Filtered air at 23 °C leaves a cabinet's docking face through an opening 70 mm wide and 218 mm high, and a box must turn it sideways into two hose collars. With the opening's lower left corner as datum, a separate flat plate closes the box on the right at 76 mm and carries the collars, 100 mm outside and 97 mm in bore, centred 68 mm out from the docking face and 51 and 169 mm up. The front of the box takes two M4 x 8 pan-head screws, 55 mm to the right of the datum and 51 and 169 mm up. When the machine is docked, another duct stands 140 mm in front of the docking face and must not be touched; the yearly need is 120 boxes.

The air comes in from behind and goes out to the right, so those two sides stay open. What is left is a front with three flanges, which folds from one blank of 2 mm DC01. I cut it by laser and weld its two corners. It is painted only after it is welded to the cabinet, so that no paint burns in the duct.

Depth is the tight size. The collars reach 68 + 50 = 118 mm from the docking face, and the other duct stands at 140 mm. At 128 mm the box leaves 8 mm inside beyond the collars and 12 mm of air in front.

The box is 86 mm wide and 238 mm high, and starts 10 mm outside the opening at the left and below. That gives its flanges solid sheet to be welded to. Inside, 84 x 234 mm makes 19,700 mm². The opening is narrower, 70 x 218 mm or 15,300 mm², but still more than the 14,800 mm² of both collar bores, so the air is not squeezed before it turns.

The front also has the two M4 threads. The heads of their screws stand 3.1 mm out, which leaves 8.9 mm to the other duct.

CAD program (CadQuery, mm):

```python
"""Branch box.

x points right, y up and z out from the docking face. The origin lies on the front's outer face,
35 mm right of the opening's lower left corner, 109 mm above it and 128 mm out.
In BRANCH_BOX and BRANCH_SCREWS that corner is at (405, 634); BRANCH_PORTS gives the distance from the docking face, and the height on the same scale.
"""

import cadquery as cq

SHEET = 2
WALL = 2 * SHEET  # width of the strip cut off at the open side
BRANCH_BOX, BRANCH_BOX_DEPTH = (395, 485, 624, 862), 128
BRANCH_PORTS = [(68, 685), (68, 803)]
BRANCH_SCREWS = [(460, z) for _, z in BRANCH_PORTS]


def middle(rect):
    return (rect[0] + rect[1]) / 2, (rect[2] + rect[3]) / 2


def extent(rect):
    return rect[1] - rect[0], rect[3] - rect[2]


def within(rect, points):
    """The points as measured from the rectangle's middle."""
    return [(u - middle(rect)[0], v - middle(rect)[1]) for u, v in points]


def channel(width, length, depth, thick=SHEET):
    """A sheet along y with two flanges folded toward -z. The inside radii are one thickness."""
    base = cq.Workplane("XY", origin=(0, 0, -depth))
    outside = (
        base.box(width, length, depth, centered=(True, True, False))
        .edges("|Y and >Z")
        .fillet(2 * thick)
    )
    inside = (
        base.box(width - 2 * thick, length, depth - thick, centered=(True, True, False))
        .edges("|Y and >Z")
        .fillet(thick)
    )
    return outside.cut(inside)


def pan(rect, depth, thick=SHEET):
    """A sheet with four flanges folded toward -z and close corners."""
    width, height = extent(rect)
    bend, slit = 2 * thick, 0.2
    base = cq.Workplane("XY", origin=(0, 0, -depth))
    sides = (
        base.rarray(width - thick, 1, 2, 1)
        .rect(thick, height - 2 * (thick + slit))
        .extrude(depth - bend)
    )
    ends = (
        base.rarray(1, height - thick, 1, 2)
        .rect(width, thick)
        .extrude(depth - bend)
    )
    return (
        channel(width, height - 2 * bend, depth, thick)
        .union(channel(height, width - 2 * bend, depth, thick).rotate((0, 0, 0), (0, 0, 1), 90))
        .union(sides)
        .union(ends)
    )


width, height = extent(BRANCH_BOX)
open_side = (
    cq.Workplane("XY", origin=(width / 2 - WALL / 2, 0, -BRANCH_BOX_DEPTH))
    .box(WALL, height, BRANCH_BOX_DEPTH, centered=(True, True, False))
)
screws = (
    cq.Workplane("XY")
    .pushPoints(within(BRANCH_BOX, BRANCH_SCREWS))
    .circle(4 / 2)
    .extrude(-SHEET)
)

result = pan(BRANCH_BOX, BRANCH_BOX_DEPTH).cut(screws).cut(open_side)
```
